A flat welded vacuum box has two large walls, 32 mm apart. This part closes one long side and half of the closed end; an identical part closes the rest. Measure x from the port axis along the box, and y from its centreline.

- The inside of the long side lies at y = 47.8 mm. A 20 mm steel roller runs on it with up to 0.55 kN.
- The inside of the end lies at x = −39.5 mm. A wheel presses there at mid-depth, from y = 39.1 to 45.6 mm, with up to 0.66 kN. At y = 0 the rim of a round 77 mm gate stops 0.85 mm short of it.
- The open end reaches x = 141.5 mm, in a socket whose side is at y = 51.2 mm.
- Both walls are joined to it vacuum tight along their whole length, with no crevice left inside.
- High vacuum inside, room air outside, bake-out at 150 °C.
- 800 a year.

One strip can form both the side and the half end, which leaves a single short seam at the middle of the end. I laser cut it from 3 mm stainless 304 and bend it once, with a 3 mm inside radius. The wheel's outer edge meets this bend first.

The wheel load is the main check on the thickness. Taking a 32 mm wide patch clamped across the 32 mm depth, 660 × 32 / 8 = 2,640 N·mm on a section of 32 × 3² / 6 = 48 mm³ gives 55 MPa, well inside what 304 bears.

Laser-cut edges are not true enough for a long fused joint, so both are milled to the 32 mm depth. Their inner corners get a 1 mm bevel. The weld then has to melt through a 2 mm land, and its root fills the bevel instead of standing in the rollers' and wheels' way. Fusing right through leaves no crevice to trap gas.

The gate stops 0.85 mm from the short seam at the middle of the end: on a plain edge, a root standing 1 mm proud would hold the gate 0.15 mm off its place. So this edge gets the same 1 mm bevel, and such a root ends flush with the inside. The seam is welded before the second large wall goes on, while any high spot can still be dressed.

The model, in FreeCAD:

```python
"""Edge band. Both long inner edges and the end seam's are bevelled: each weld fuses right through the land, and its root fills the bevel."""

import FreeCAD as App
import Part
from FreeCAD import Vector

BEAD = 1  # bevel that takes the root of the corner and seam welds
CASE_W = 101.6
CASE_T = 38
WALL, BEND_R = 3, 3
INNER_T = CASE_T - 2 * WALL
END_X, BODY_X = -39.5, 138.5  # inside of the closed end, mouth of the socket
SOCKET_H = 3
CASE_FROM, CASE_TO = END_X - WALL, BODY_X + SOCKET_H


def case_outline(inset=0):
    """Half of the case seen along the port axis, with its open end at +x."""
    x, y = CASE_FROM + inset, CASE_W / 2 - inset
    r = BEND_R + WALL - inset
    side = Part.makePolygon([Vector(CASE_TO, 0, 0), Vector(CASE_TO, y, 0), Vector(x + r, y, 0)])
    bend = Part.makeCircle(r, Vector(x + r, y - r, 0), Vector(0, 0, 1), 90, 180)
    end = Part.makePolygon([Vector(x, y - r, 0), Vector(x, 0, 0), Vector(CASE_TO, 0, 0)])
    return Part.Face(Part.Wire(side.Edges + [bend] + end.Edges))


# two halves meet at the closed end
profile = case_outline().cut(case_outline(WALL)).Faces[0]
band = profile.extrude(Vector(0, 0, INNER_T))

inside = [
    e for e in band.Edges
    if (e.BoundBox.ZLength < 0.1 or e.BoundBox.YMax < 0.1)  # the long edges, and the end seam's at y = 0
    and e.BoundBox.XMin > END_X - WALL / 2
    and e.BoundBox.YMax < CASE_W / 2 - WALL / 2
]
band = band.makeChamfer(BEAD, inside)

result = band
Part.show(result)
```
